We hang a long gripper on a robot and need the piece between the two; 300 a year. Datum is the robot's flange face, to ISO 9409-1-80-6-M8: a 50 mm centring bore, six M8 on an 80 circle, and an 8 mm diamond pin at (40, 0) that projects 10 mm.

The gripper hangs on a 50 x 60 mm aluminium bar along the flange's axis, 50 in the pin's direction. Its end is milled to a 44 x 54 tongue, 40 long with 10 mm corners, and its shoulder must sit 60 mm from the datum. The tongue's +x side has two M8 threads, 12 and 30 mm from its end. A hose holder, 30 mm wide and held by two M6 screws, stands on the middle of the bar's -y side, from 76 mm off the datum.

Gripper and part bend the joint with 130 N m at rest and twice that in hard stops. The gripper has to return to the same place when refitted. Weight counts at the end of the arm.

Everything sits round the flange's axis, so I turn it from 6061: a 5 mm spigot for the centring bore, a 125 mm flange 20 thick, and a 105 mm hub 40 high. The spigot centres it and a reamed 8 mm hole clocks it.

The six flange screws would hit the hub, so their 15 mm counterbores run down through it and leave 13 mm under the heads. About 5 mm of wall remains between them and the mortise.

Along x the mortise is 0.3 mm larger than the tongue, which assembles easily but would rattle. Two M8 screws through the hub's +x side draw the tongue against that wall. Sideways up to 0.05 mm of play remains, so gripper and adapter are refitted as one. The hose holder stands over the flange screw at (0, -40), so it comes off the bar first and goes back last. At 260 N m, prying about the hub's mouth loads the inner screw with about 8 kN, well within an M8's preload. Bent sideways, the tongue is held only by friction: two M8 of class 8.8 press it on with 34 kN, which at a coefficient of 0.15 and 30 mm from the shoulder's edge holds about 150 N m. That carries the 130 at rest but not the 260 of a hard stop, which rocks the tongue through its play. With 0.3 mm on this side too, that would shift the gripper, 375 mm beyond the hub, by up to 3 mm. So I have each mortise milled to its own tongue's measured width, at most 0.05 mm over it: 54.05 mm for a tongue of 54. Its corners have a radius of 9 mm, to clear the tongue's 10. A hard stop can still shift the gripper by up to 0.5 mm, so its place is checked after one. The mortise is 1 mm deeper than the tongue, so the bar's shoulder lands on the hub's rim.

The part in CadQuery (millimetres):

```python
"""Tool adapter."""

import math
import cadquery as cq

SLIP = 0.04  # taken off a spigot that slides into its seat
CLEAR = {8: 9}

SPIGOT_D = 50
SPIGOT_L = 5
ADAPTER_T = 20
BAR_H = 50
BAR_W = 60
HUB_D, HUB_H = 105, 40  # the bar's tenon stands in this hub
TENON_H, TENON_W, TENON_R, TENON_PLAY = BAR_H - 6, BAR_W - 6, 10, 0.3  # its two screws draw it against the mortise's +x wall, and the -x wall stands clear
TENON_FIT = 0.05  # the most that the mortise is wider than its own tenon, which a hard stop rocks sideways


def make_tool_adapter():
    top = ADAPTER_T + HUB_H
    spigot_r, flange_r, hub_r = (SPIGOT_D - SLIP) / 2, 125 / 2, HUB_D / 2
    lead = 1

    adapter = (
        cq.Workplane("XZ")
        .polyline([
            (0, -SPIGOT_L),
            (spigot_r - lead, -SPIGOT_L),
            (spigot_r, -SPIGOT_L + lead),
            (spigot_r, 0),
            (flange_r - lead, 0),
            (flange_r, lead),
            (flange_r, ADAPTER_T - lead),
            (flange_r - lead, ADAPTER_T),
            (hub_r, ADAPTER_T),
            (hub_r, top - lead),
            (hub_r - lead, top),
            (0, top),
        ])
        .close()
        .revolve(360, (0, 0), (0, 1))
    )

    mortise = (
        cq.Workplane("XY", origin=(-TENON_PLAY / 2, 0, ADAPTER_T - 1))
        .rect(TENON_H + TENON_PLAY, TENON_W + TENON_FIT)
        .extrude(HUB_H + 1)
        .edges("|Z")
        .fillet(TENON_R - 1)  # its sharper corners clear the tenon's
    )
    mouth = cq.selectors.BoxSelector(
        (-BAR_H / 2, -BAR_W / 2, top - 0.5), (BAR_H / 2, BAR_W / 2, top + 0.5), boundingbox=True
    )
    adapter = adapter.cut(mortise).faces(">Z").edges(mouth).chamfer(lead)

    # counterbore: diameter and depth
    adapter = (
        adapter.copyWorkplane(cq.Workplane("XY", origin=(0, 0, top)))
        .polarArray(40, 30, 360, 6)
        .cboreHole(CLEAR[8], 15, HUB_H + 7, depth=top)
    )
    adapter = (
        adapter.copyWorkplane(cq.Workplane("YZ", origin=(hub_r, 0, 0)))
        .pushPoints([(0, ADAPTER_T + z) for z in (12, 30)])
        .cboreHole(CLEAR[8], 15, 10, depth=hub_r - TENON_H / 2)
    )

    r, depth = 8 / 2, 11
    core, floor = r - 0.1, depth + 1.5
    dowel = (
        cq.Workplane("XZ", origin=(40, 0, 0))
        .polyline([
            (0, 0),
            (r, 0),
            (r, depth),
            (core, depth),
            (core, floor),
            (0, floor + core / math.tan(math.radians(140 / 2))),
        ])
        .close()
        .revolve(360, (0, 0), (0, 1))
    )
    return adapter.cut(dowel)


result = make_tool_adapter()
```
